- Closes the front of a robot hand's palm and takes the push of held objects: up to 49 N anywhere.
- Datum: middle finger's axis, X to the thumb, Y to the fingertips, in mm.
- Lies flush on a frame with corners at (±18, −1.3), (±57.6, −4.8), (54, −45.5), (31.1, −84.4), (30, −95.5), (−25.5, −95.5), (−30.2, −86.7), (−51.3, −77.2). The frame leaves spans of up to 41 unsupported.
- The thumb sweeps the area (6, −46), (60, −46), (60, −86), (6, −81.5).
- M2 threads: (±11.5, −7), (±31.6, −8.2), (±54.5, −10.2), (−50.4, −46.3), (−49.6, −56.3), (8.2, −37.1), (31.9, −39.2).
- M2.5 threads: X −20.3, −5, 10.3, 25.6, each at Y −87 and −92.5.
- Objects slide over it; nothing should catch.
- Dry rooms; 100 a year.

The plate has to close an odd outline, bear a push and leave the thumb free. Nothing in that needs depth, so I cut it flat by laser from 6061 sheet, and anodise it against scratches. A new outline costs no tool, which suits 100 a year.

For thickness I take the longest open span, 41 mm, and let a 20 mm wide strip carry the whole 49 N at its middle: 49 × 41 / 4 = 502 Nmm on 13.3 mm³, or 38 MPa at 2 mm. That is far below what 6061-T6 bears, and 2 mm also holds a countersink.

All 18 holes are countersunk from the outside. In seats that take the heads' cones alone, a rim of 0.3 to 0.4 mm would stand out, and objects that slide over the palm would catch on it. So each seat is sunk deeper by that rim, with straight sides above the cone: 4 mm wide and 0.3 mm deep for M2, 5 mm wide and 0.4 mm deep for M2.5. The heads then lie flush, and the deepest seats take 1.4 of the plate's 2 mm. Plain wider cones won't do for M2.5: at 5.5 mm they would touch, as the two rows lie 5.5 mm apart. The edge follows the frame and turns in at the thumb's notch, where its two inner corners have a 1 mm radius.

CAD program (build123d, mm):

```python
"""Palm plate, in the brief's X and Y, with z outward from the frame. What the helpers call z in the palm is the plate's Y."""

import math
from collections import namedtuple
from build123d import *

KNUCKLE = 16.6
SPLAY, OUTER_KNUCKLE = 5, (45.1, 14.3)
THUMB_ROOT = (17, 18.2, -73.3)
PLATE_T = 2
PALM_TOP, PALM_SIDE, PALM_BOTTOM = -1.3, 14.1, -95.5
HEEL, WRIST_NECK, WRIST_LEFT, WRIST_RIGHT = -74, (-30.2, -86.7), -25.5, 30
NOTCH_FLOOR, NOTCH_TOP, NOTCH_BACK, NOTCH_END = -9.8, 27.7, -14.6, -42.2
LUG_SCREW, LUG_SCREW_Z, HEEL_SCREWS = 11.5, -7, [(-50.4, -46.3), (-49.6, -56.3)]
WRIST_X, WRIST_PITCH, WRIST_ROWS = -20.3, 15.3, (-87, -92.5)
SEAT_HALF = 13.9
SEAT_SCREW_Z = 35.3
THUMB_AXIS = Pos(*THUMB_ROOT) * Rot(0, SPLAY, 0)
Z = Vector(0, 0, 1)
RING, MIDDLE, INDEX = -1, 0, 1


def spot(place, point=(0, 0, 0)):
    return (place * Pos(*point)).position


def finger_root(finger):
    """A finger's frame: z along it, from 1.3 above the palm's top edge."""
    return Pos(finger * OUTER_KNUCKLE[0], 0, OUTER_KNUCKLE[1]) * Rot(0, finger * SPLAY, 0) * Pos(0, 0, -KNUCKLE) if finger else Pos()


def fan(finger, across, up):
    """x and z in the palm of a point beside a finger's axis."""
    point = spot(finger_root(finger), (across, 0, up))
    return point.X, point.Z


def notch(out, up):
    """x and z in the palm of a point beside the thumb's first axis."""
    point = spot(THUMB_AXIS, (out, 0, up))
    return point.X, point.Z


PITCH = {1.6: 0.35, 2: 0.4, 2.5: 0.45, 3: 0.5, 4: 0.7, 8: 1.25}
HEAD = {1.6: 3, 2: 3.8, 2.5: 4.7, 3: 5.5}  # ISO 7046
RIM = {1.6: 0.3, 2: 0.3, 2.5: 0.4, 3: 0.4}  # that head's height above its cone
CLEAR = {1.6: 1.8, 2: 2.2, 2.5: 2.7, 3: 3.2, 4: 4.5, 8: 8.5}
DRILL_POINT = 140
Bore = namedtuple("Bore", "kind d depth sink blind recess", defaults=(0, False, (0, 0)))


def countersunk(size, depth, covered=False):
    """It takes the head's cone; where another piece lies over the head, it takes the rim too, to ISO 15065."""
    return Bore("drill", CLEAR[size], depth, HEAD[size] + 2 * RIM[size] * covered)


def level(points, z):
    return [(x, y, z) for x, y in points]


def outline(points, radius=0):
    """A polygon of (x, y) or (x, y, corner radius)."""
    with BuildSketch(mode=Mode.PRIVATE) as sketch:
        turn = sum(a[0] * b[1] - a[1] * b[0] for a, b in zip(points, [*points[1:], points[0]]))
        Polygon(*[p[:2] for p in points][:: 1 if turn > 0 else -1], align=None)
        for x, y, r in [(*p, radius)[:3] for p in points]:
            if r:
                fillet(sketch.vertices().sort_by_distance((x, y, 0))[0], r)
    return sketch.sketch


def pad(sketch, start, end, plane=Plane.XY, taper=0, mode=Mode.ADD):
    """Extrudes a sketch between two heights over a plane."""
    extrude(plane.offset(start) * sketch, amount=abs(end - start), dir=plane.z_dir * math.copysign(1, end - start), taper=taper, mode=mode)


def drill(patterns):
    holes = []
    for bore, out, mouths in patterns:
        r, (recess_d, recess) = bore.d / 2, bore.recess
        profile = [(0, 0), *([(recess_d / 2, 0), (recess_d / 2, -recess)] if recess else [])]
        profile += [(bore.sink / 2, -recess), (r, r - bore.sink / 2 - recess)] if bore.sink else [(r, -recess)]
        profile.append((r, -bore.depth))
        if bore.blind:
            pitch = PITCH[bore.d] if bore.kind == "tap" else 0
            core, end = (bore.d - pitch) / 2, -bore.depth - 2 * pitch
            profile += [*([(core, -bore.depth), (core, end)] if pitch else []), (0, end - core / math.tan(math.radians(DRILL_POINT / 2)))]
        else:
            profile.append((0, -bore.depth))
        hole = revolve(Plane.XZ * outline(profile), Axis.Z, mode=Mode.PRIVATE)
        holes += [Plane(mouth, z_dir=out) * hole for mouth in mouths]
    add(holes, mode=Mode.SUBTRACT)


# Straight sides above each cone take the head's rim, so that nothing stands out; wider cones would touch in the wrist's rows.
M2_SEAT, M25_SEAT = [countersunk(size, PLATE_T)._replace(recess=(width, RIM[size])) for size, width in ((2, 4), (2.5, 5))]
SEAT_SCREWS = [(side * (SEAT_HALF - 2), SEAT_SCREW_Z) for side in (-1, 1)]


def meet(a, b, c, d):
    """Where the line a-b crosses the line c-d."""
    t = ((c[0] - a[0]) * (d[1] - c[1]) - (c[1] - a[1]) * (d[0] - c[0])) / ((b[0] - a[0]) * (d[1] - c[1]) - (b[1] - a[1]) * (d[0] - c[0]))
    return a[0] + t * (b[0] - a[0]), a[1] + t * (b[1] - a[1])


RIDGE = meet((0, PALM_TOP), (1, PALM_TOP), fan(INDEX, 0, PALM_TOP), fan(INDEX, 1, PALM_TOP))
NOTCH_EDGE = (notch(NOTCH_BACK, NOTCH_TOP), fan(INDEX, PALM_SIDE, NOTCH_END))
WRIST_CORNER = notch(15, NOTCH_FLOOR)
HEEL_EDGE = [(*WRIST_CORNER, 1), (WRIST_RIGHT, PALM_BOTTOM, 1), (WRIST_LEFT, PALM_BOTTOM, 1), (*WRIST_NECK, 8), (*fan(RING, -PALM_SIDE, HEEL), 14)]
TOP_EDGE = [(*fan(RING, -PALM_SIDE, PALM_TOP), 2.5), (-RIDGE[0], PALM_TOP), RIDGE, (*fan(INDEX, PALM_SIDE, PALM_TOP), 2.5), (*NOTCH_EDGE[1], 6)]
PALM_EDGE = HEEL_EDGE + TOP_EDGE  # from the wrist round the heel and over the top to the thumb's notch
LUG_SCREWS = [fan(finger, side * LUG_SCREW, LUG_SCREW_Z) for finger in (RING, MIDDLE, INDEX) for side in (-1, 1)]
THUMB_SEAT_SCREWS = [notch(*point) for point in SEAT_SCREWS]
BLOCK_SCREWS = [(WRIST_X + k * WRIST_PITCH, z) for k in range(3) for z in WRIST_ROWS]
WRIST_SCREWS = [(WRIST_X + 3 * WRIST_PITCH, z) for z in WRIST_ROWS]  # these two hold in the frame; the other six go through it into the stand's mounting block
PALM_PLATE_HOLES = [
    (M2_SEAT, Z, level(LUG_SCREWS + HEEL_SCREWS + THUMB_SEAT_SCREWS, PLATE_T)),
    (M25_SEAT, Z, level(BLOCK_SCREWS + WRIST_SCREWS, PLATE_T)),
]


def palm_plate_outline():
    return outline(PALM_EDGE + [(*NOTCH_EDGE[0], 1), (*notch(NOTCH_BACK, NOTCH_FLOOR), 1)])


with BuildPart() as plate:
    pad(palm_plate_outline(), 0, PLATE_T)
    drill(PALM_PLATE_HOLES)

result = plate.part
```
